Two thin ball bearings, 60 × 78 × 10 mm, carry a vehicle's wheel hub. This ring keeps their outer rings apart and turns with them.
- The hub's bore is 77.97 mm. From its shoulder to the cover that clamps the outer rings there are 22 mm.
- The outer rings' flat faces reach from 77.4 mm in to about 72.6 mm. Inside that, the seals lie 0.3 mm back; the inner rings, which stand still, are about 65.8 mm outside.
- Between the inner rings lies a loose shim, 66 mm outside and 60.1 mm in its bore. Until the hub is slid over its 59.98 mm axle, nothing else holds the shim; it must stay within 0.4 mm of the axis.
- The shim is ground to match this ring, to take up the bearings' play, so this ring's length must be the same all round.
- Side load: 1,000 N when the wheel skids. Grease all round.
- 1,000 a year.

Two bearings fill 20 of the 22 mm, so the ring is drawn 2 mm long. It can't be made to that length unmeasured: each bearing may be up to 0.15 mm narrow, and a 2 mm ring would then leave the outer rings 0.3 mm loose. So it is turned 2.5 mm long from C45 tube, then ground to the room measured for each hub, its cover and its two bearings, so that the cover just clamps the outer rings. Both faces are ground parallel, because an uneven ring would tilt a bearing and leave the shim no true length to match.

Outside it measures 77.9 mm, which drops into the hub's bore with 0.07 mm of play. The bore could stop at the bearing rings' faces, at 72.6 mm, but then the shim could fall 3.3 mm off centre and catch on the axle's end. I bring it in to 66.6 mm, which leaves the shim 0.3 mm all round and clears the inner rings by 0.4 mm.

The load decides nothing: 1,000 N on the ring of contact from 72.6 to 77.3 mm, where the chamfer begins, is 1.8 MPa. One outer edge has a 0.3 mm chamfer; most of the grinding stock comes off the other face, so that the chamfer stays.

The part in build123d (millimetres):

```python
"""Bearing spacer."""

import math
from build123d import *

MAIN_BEARING = (60, 78, 10)
SPACER_L = 2
SHIM_D, SHIM_FLOAT = 66, 0.3  # the spacer's bore keeps the shim central enough for the axle to enter it
SPACER_OUTSIDE, SPACER_INSIDE = [(MAIN_BEARING[1] - 0.1, SPACER_L, (0.3, 0))], [(SHIM_D + 2 * SHIM_FLOAT, SPACER_L, 0)]


def flank(steps, way):
    """The (radius, z) corners of turned steps, with their chamfers; way is 1 outside and -1 in a bore."""
    corners, z0 = [], 0
    for k, (d, z1, edge) in enumerate(steps):
        first, last = edge if isinstance(edge, tuple) else (edge, edge)
        if k > 0:
            first = min(first, max(way * (d - steps[k - 1][0]) / 2, 0))
        if k < len(steps) - 1:
            last = min(last, max(way * (d - steps[k + 1][0]) / 2, 0))
        corners += [(d / 2 - way * first, z0), (d / 2, z0 + first)] if first else [(d / 2, z0)]
        corners += [(d / 2, z1 - last), (d / 2 - way * last, z1)] if last else [(d / 2, z1)]
        z0 = z1
    return [p for p, before in zip(corners, [(-1, -1), *corners]) if math.dist(p, before) > 1e-6]


def half_section(outside, inside=None, grooves=()):
    """Half the section of a turned piece, to be revolved about z."""
    with BuildSketch(Plane.XZ, mode=Mode.PRIVATE) as section:
        Polygon(*flank(outside, 1), *flank(inside or [(0, outside[-1][1], 0)], -1)[::-1], align=None)
        for root_d, z, width in grooves:
            with Locations((root_d / 2, z)):
                Rectangle(2, width, align=Align.MIN, mode=Mode.SUBTRACT)
    return section.sketch


outside = SPACER_OUTSIDE
inside = SPACER_INSIDE

section = half_section(outside, inside)
with BuildPart() as piece:
    revolve(section, Axis.Z)

result = piece.part
```
